This piston drives a pneumatic gripper through 13 mm, at up to 8 bar on either side. All heights are from the gripper's mounting face, counted downward, with the piston at its upper stop.

- Bore: oval, 39 x 31, corners R12.5, floor at z 25.9.
- Cover: flat at z 6, with a round room 24 across up to z 1.7. It is the upper stop. An air channel, 2 wide and 2.2 deep, runs in the flat from the room out to the bore's edge.
- Boss on the bore floor: 18 across, face at z 17.9. It is the lower stop.
- Stem: 12 mm, its end at z 4.9, with a recess 9.4 across and 2.2 deep for a 6 x 1.5 O-ring, then an M6 thread for a countersunk screw.
- Seal: X-ring of 1.8 section. Guide strip: 2 x 1.
- Two magnets, 3 x 4, at x ±3, as near the front wall as is sensible, for switches outside.

At both stops, air must get all round the stop's contact. Quantity: 3,000 a year.

The boss and the stem's end decide the section. I dish the piston 18.8 across, up to z 4.9, so it passes over the boss and lands on it after exactly 13 mm. The dish's floor is 3 mm thick and forms a hub of 23 that rises into the cover's room.

At the upper stop only a shoulder 28 across touches the cover. The rim stands 0.3 mm off and the hub's end 0.2 mm, and at the other end the rim stops 0.4 mm short of the bore floor, so air gets all round the stops.

It is milled from 7075-T6 and hard anodised. Rim, grooves and pilot are cut in one set-up, which keeps them true to each other. The metal is 0.2 mm clear of the bore all round, and only the guide strip and the seal run on it. The seal's groove leaves 1.5 mm to the bore wall, for 17 % squeeze. A pilot of 9.3 x 1 centres the stem and presses its O-ring. The magnets sit 11.5 mm forward, with 0.95 mm of wall left to the seal's groove.

The model, in OpenSCAD:

```openscad
// Piston. Z runs from the mounting face toward the fingertips, so the model stands upside down.

$fn = 96;
eps = 0.01;

LEAD = 0.3;  // lead-in of seats and holes
SLOT_X = 3;
BORE = [39, 31, 12.5];  // length, width, radius
BOSS_D = 18;
BOSS_Z = 17.9;
GROOVE_WIDTH = 2.2;
GROOVE_DEPTH = 1.5;
TRAVEL = 13;
STEM_Z = BOSS_Z - TRAVEL;
STEM_RING_D = 9.4;
PISTON_PLAY = 0.2;  // only the guide band and the seal touch the bore
HUB_D = 23;
HUB_Z = 1.9;
STOP_D = 28;
STOP_Z = 6;
PISTON_Z = 6.3;
CROWN_Z = 12.5;
PISTON_SEAL_Z = 8.1;
BAND_Z = 10.85;
BAND_W = 2;
BAND_T = 1;
BAND_PLAY = 0.05;
PISTON_GROOVES = [
    [PISTON_SEAL_Z, GROOVE_WIDTH, GROOVE_DEPTH],
    [BAND_Z, BAND_W + 2 * BAND_PLAY, BAND_T + BAND_PLAY]
];
DISH_D = BOSS_D + 0.8;
PILOT_D = STEM_RING_D - 0.1;  // enters the stem and squeezes its O-ring
PILOT_H = 1;
PISTON_HOLE_D = 6.4;
PISTON_CSK_D = 13.6;
MAGNET_D = 3;
MAGNET_H = 4;
MAGNET_Y = -11.5;
MAGNET_PLAY = 0.1;

function grown(oval, by) = [oval[0] + 2 * by, oval[1] + 2 * by, oval[2] + by];

module rounded(oval) {
    offset(r = oval[2])
        square([oval[0] - 2 * oval[2], oval[1] - 2 * oval[2]], center = true);
}

// A cylinder with its top edge chamfered
module chamfered(d, h) {
    cylinder(d = d, h = h - LEAD);
    translate([0, 0, h - LEAD - eps])
        cylinder(r = d / 2 - LEAD, h = eps);
    translate([0, 0, h - LEAD])
        cylinder(r1 = d / 2, r2 = d / 2 - LEAD, h = LEAD);
}

module crown(oval, h) {
    hull()
        for (x = [-1, 1], y = [-1, 1])
            translate([x * (oval[0] / 2 - oval[2]), y * (oval[1] / 2 - oval[2]), 0])
                chamfered(2 * oval[2], h);
}

module groove(width, depth) {
    linear_extrude(height = width, center = true)
        difference() {
            rounded(grown(BORE, 1));
            rounded(grown(BORE, -depth));
        }
}

module pilot() {
    r = PILOT_D / 2;
    rotate_extrude()
        polygon([[0, -eps], [r, -eps], [r, PILOT_H - LEAD], [r - LEAD, PILOT_H], [0, PILOT_H]]);
}

module screw_hole() {
    r = PISTON_HOLE_D / 2;
    csk = PISTON_CSK_D / 2;
    rotate_extrude()
        polygon([[0, -eps], [csk + eps, -eps], [r, csk - r], [r, CROWN_Z], [0, CROWN_Z]]);
}

difference() {
    union() {
        difference() {
            union() {
                translate([0, 0, PISTON_Z])
                    crown(grown(BORE, -PISTON_PLAY), CROWN_Z - PISTON_Z);
                for (step = [[STOP_D, STOP_Z], [HUB_D, HUB_Z]])
                    translate([0, 0, step[1]])
                        cylinder(d = step[0], h = PISTON_Z - step[1] + eps);
            }
            // Grooves for seal and guide band
            for (g = PISTON_GROOVES)
                translate([0, 0, g[0]])
                    groove(g[1], g[2]);
            // Dish over the housing's boss, pilot for the stem, screw and magnets
            translate([0, 0, STEM_Z])
                cylinder(d = DISH_D, h = CROWN_Z - STEM_Z + eps);
        }
        translate([0, 0, STEM_Z])
            pilot();
    }
    translate([0, 0, HUB_Z])
        screw_hole();
    for (x = [SLOT_X, -SLOT_X])
        translate([x, MAGNET_Y, CROWN_Z - MAGNET_H - MAGNET_PLAY])
            cylinder(d = MAGNET_D + MAGNET_PLAY, h = MAGNET_H + MAGNET_PLAY + eps);
}
```
